A latch lever on a folding drone arm needs a second lock, so that shaking can't open it. The lock rides on the lever's tail and hooks behind a fixed steel dowel.

Take the underside of the tail as z = 0, with x outward from its knee and y across. The tail is 18 mm wide, 3 mm thick and 19 mm long, and has two M3 threads at x 9.5, y ±4.5. With the lever shut, the 4 mm dowel passes through z = 0 at x -17.9, y 3.5, and ends at z -2.3.

It must snap on by itself as the lever closes, also when the lever stops 1.7 mm short at the dowel because the joint has swollen with damp. One finger must free it with less than 25 N. It has to be adjustable on assembly. Rain and mud are normal. Quantity: 1,200 a year.

A single leaf can be hook and spring at once. It is laser-cut from 0.4 mm stainless spring steel 301, full hard, 18 mm wide like the tail, and bent once.

A window of 9 x 5 mm drops over the dowel. Its hooking edge lies at x -21.9, 2 mm past the dowel, so it still snaps on when the lever stops 1.7 mm short. Beyond the edge a 2.5 mm bar remains, and then a tab turns down by 35°. The tab is the ramp that rides over the dowel, and also the finger grip.

To open, the leaf bends down from the screw heads at about x 6. Seven degrees lower the hooking edge by 3.4 mm, past the dowel's 2.3 mm. Over 28 mm of free length that takes about 9 N and bends the full width to about 500 MPa. But at the screw heads the slots leave as little as 11.2 mm of the 18 mm, and there it comes to about 810 MPa. Full-hard 301 yields at about 965 MPa. A 0.5 mm sheet would reach about 1,010 MPa there, so it could take a set and then hook less deeply. The screw holes are slots, 6.4 mm long, so the edge can be set by 1.7 mm either way.

CAD program (build123d, mm):

```python
"""Safety catch. A leaf under the lever's tail. Its ramp rides over the keeper and its window snaps on; a finger pulls it down before the lever will open."""

import math
from build123d import *

CLEAR = {2: 2.4, 3: 3.4, 4: 4.5, 5: 5.5}  # clearance holes
LUG_Y = 31
LUG_T = 7
LUG_MIDDLE = 25
JAW_WEB = 5
JAW_TAKE_UP = 1.5
JAW_FLOOR = LUG_Y + JAW_TAKE_UP
JAW_BACK = JAW_FLOOR + JAW_WEB
LEVER_T = 3
LEVER_W = 18
LEVER_KNEE = -21.5
LEVER_BEND = 83
KEEPER_AT = (-LUG_T / 2, LUG_MIDDLE)
KEEPER_D = 4
CATCH_T = 0.4  # full hard; 0.5 would yield beside the screw slots
CATCH_HEEL = 15
CATCH_BAR = 2.5
CATCH_BEND_R = 2
CATCH_RAMP = 35
CATCH_TAB = 6
CATCH_SCREWS, CATCH_SLOT, CATCH_WINDOW = [(9.5, s * 4.5) for s in (-1, 1)], 6.4, (9, 5)  # slotted, to be set to its lash with the lever fully shut
CATCH_LASH = 2  # the window passes the keeper by so much, and still snaps on when damp stops the lever early
LEVER_R = 3


def turned(x, y, degrees):
    a = math.radians(degrees)
    return x * math.cos(a) - y * math.sin(a), x * math.sin(a) + y * math.cos(a)


def tail_plane():
    """The underside of the lever's tail: x runs out along it from the knee, z up through it."""
    up = Vector(0, *turned(1, 0, LEVER_BEND))
    return Plane(Vector(0, JAW_BACK + 2 * LEVER_T, LEVER_KNEE) - up * 2 * LEVER_T, x_dir=(0, *turned(0, -1, LEVER_BEND)), z_dir=up)


def catch_edge():
    """Where, along the tail, the catch hooks behind the keeper."""
    tail = tail_plane()
    return (KEEPER_AT[1] - KEEPER_D / 2 - CATCH_LASH - tail.origin.Y) / tail.x_dir.Y


def catch_holes():
    with BuildSketch() as holes:
        with Locations(*CATCH_SCREWS):
            SlotOverall(CATCH_SLOT, CLEAR[3])
        with Locations((catch_edge() + CATCH_WINDOW[0] / 2, -KEEPER_AT[0])):
            RectangleRounded(*CATCH_WINDOW, 1)
    return holes.sketch


bend = Vector(catch_edge() - CATCH_BAR, -CATCH_T - CATCH_BEND_R)
out, along = Vector(*turned(0, 1, CATCH_RAMP)), Vector(*turned(-CATCH_TAB, 0, CATCH_RAMP))
radii = CATCH_BEND_R, CATCH_BEND_R + CATCH_T
with BuildPart() as catch:
    with BuildSketch(Plane.XZ):
        with BuildLine():
            Polyline((bend.X, 0), (CATCH_HEEL, 0), (CATCH_HEEL, -CATCH_T), (bend.X, -CATCH_T))
            Polyline(bend + out * radii[0], bend + out * radii[0] + along, bend + out * radii[1] + along, bend + out * radii[1])
            for r in radii:
                CenterArc(bend, r, 90, CATCH_RAMP)
        make_face()
    extrude(amount=LEVER_W / 2, both=True)
    fillet(catch.edges().filter_by(GeomType.LINE).filter_by(lambda e: abs(e.length - CATCH_T) < 0.01 and abs(e.center().X - bend.X) > CATCH_TAB / 2), LEVER_R)
    extrude(catch_holes(), amount=-CATCH_T, mode=Mode.SUBTRACT)

result = catch.part
```
